- Brings the drive for a robot's tool rotation across its wrist: belt pulley at one end, bevel gear at the other.
- Datum: the wrist's side face, z = 0, outward.
- Gear: 8 mm bore with a 3 mm keyway, back face at z = 1, set screw at -6. Leave everything beyond z = -20 free.
- Bearings with 8 mm bores at z = 5 to 11 and 18 to 25. The outer one is clamped in the wrist and takes all thrust, both ways; the inner one floats. Each inner ring needs a shoulder on the side that faces the other bearing. A loose spacer, 4 mm long with an 8.1 mm bore, fills the gap from each bearing to the gear or pulley.
- A lip seal for a 10 mm shaft at z = 12 to 17, greased on one side only.
- Pulley: 8 mm bore with a 3 mm keyway, from z = 29 to 50, set screw at 32.5. Its belt pulls 120 N at z = 43. A cover lies at z = 52.
- Peak torque 1 N m, up to 5,020 rpm, both ways.
- 400 a year.

The seal track decides the material. At 5,020 rpm the lip rubs at 2.6 m/s, so the 10 mm middle is induction hardened to 55 HRC and ground. C45 takes that and costs little. The rest is turned from bar.

That middle runs from z = 11 to 18, and its ends are the shoulders for both bearings. The outer shoulder takes thrust toward the pulley; against thrust toward the gear, the pulley, held by its set screw, bears on the outer bearing through its spacer. Their seats are 8.005 mm, a light press. The ends drop to 7.98 mm, so that gear, pulley and bearings slide on without scoring the seats.

The belt overhangs the outer bearing's edge by 18 mm: 120 x 18/50 = 43 MPa of reversing bending, low for C45. Torque of 1 N m puts 250 N on a key. A keyseat 12 mm long, 3 wide and 1.8 deep at each end is ample, and each stops short of the bearings.

The shaft is 65 mm long, from z = -17 to 48, inside the space at both ends.

The part in FreeCAD (millimetres):

```python
"""Cross shaft."""

import FreeCAD as App
import Part
from FreeCAD import Vector

GAP = 0.1
SEAT_PRESS = 0.01
KEYS = {8: (3, 1.2, 16), 14: (5, 2, 20), 19: (6, 2.5, 26)}  # wide, out, long; DIN 6885, by the shaft's diameter; 3 wide on 8, as servo motors have it
INNER_BEARING = (8, 19, 6)
OUTER_BEARING = (8, 22, 7)
SHAFT_SEAL = (10, 20, 5)
WRIST_RIGHT = -36
MITRE_BACK, MITRE_BORE = 37, 8
TRUNNION_END = 25
CROSS_SHAFT = (-19, -84)  # its ends along the wrist's own y, which runs against z here; z = 0 lies at y = -36


def broken(profile, size):
    """An anticlockwise half section with its square outer corners chamfered."""
    out = []
    for before, here, after in zip(profile[-1:] + profile[:-1], profile, profile[1:] + profile[:1]):
        corner = Vector(here[0], here[1], 0)
        a = Vector(before[0], before[1], 0) - corner
        b = Vector(after[0], after[1], 0) - corner
        if here[0] > 0 and abs(a.dot(b)) < 1e-6 and b.cross(a).z > 0 and min(a.Length, b.Length) > 2 * size:
            for way in (a, b):
                point = corner + way * (size / way.Length)
                out.append((point.x, point.y))
        else:
            out.append(here)
    return out


def stepped(outside, inside):
    """A half section from its outer and inner steps, each (diameter, from, to) and rising."""
    side = lambda steps: [(d / 2, z) for d, low, high in steps for z in (low, high)]
    return side(outside) + side(inside)[::-1]


def slot(x, low, high, width, height):
    """A round-ended slot along z, from x outwards; low and high are the centres of its ends."""
    r = width / 2
    a, b = Vector(x, -r, low), Vector(x, -r, high)
    c, d = Vector(x, r, high), Vector(x, r, low)
    edges = [
        Part.LineSegment(a, b).toShape(),
        Part.Arc(b, Vector(x, 0, high + r), c).toShape(),
        Part.LineSegment(c, d).toShape(),
        Part.Arc(d, Vector(x, 0, low - r), a).toShape(),
    ]
    return Part.Face(Part.Wire(edges)).extrude(Vector(height, 0, 0))


SPACER = (OUTER_BEARING[0] + GAP, 11, 4)  # bore, outside, length
INNER_BEARING_Z, OUTER_BEARING_Z = WRIST_RIGHT + MITRE_BACK + SPACER[2], TRUNNION_END - OUTER_BEARING[2]
COLLAR_Z = INNER_BEARING_Z + INNER_BEARING[2]
SHAFT_LOW, SHAFT_HIGH = (WRIST_RIGHT - y for y in CROSS_SHAFT)
CROSS_END, CROSS_SEAT = OUTER_BEARING[0] - 0.02, OUTER_BEARING[0] + SEAT_PRESS / 2
CROSS = broken(stepped([(CROSS_END, SHAFT_LOW, INNER_BEARING_Z - 2), (CROSS_SEAT, INNER_BEARING_Z, COLLAR_Z), (SHAFT_SEAL[0], COLLAR_Z, OUTER_BEARING_Z),
                        (CROSS_SEAT, OUTER_BEARING_Z, TRUNNION_END), (CROSS_END, TRUNNION_END + 2, SHAFT_HIGH)], [(0, SHAFT_LOW, SHAFT_HIGH)]), 0.4)
KEY_WIDE, KEY_OUT, _ = KEYS[MITRE_BORE]
KEY_LONG, CROSS_KEY_Z = 12, (-6, 35.5)

points = [Vector(x, 0, z) for x, z in CROSS]
shaft = Part.Face(Part.makePolygon(points + points[:1])).revolve(Vector(0, 0, 0), Vector(0, 0, 1), 360)

half_run = (KEY_LONG - KEY_WIDE) / 2
keyseats = [slot(MITRE_BORE / 2 + KEY_OUT - KEY_WIDE, z - half_run, z + half_run, KEY_WIDE, 2) for z in CROSS_KEY_Z]

result = shaft.cut(keyseats)
Part.show(result)
```
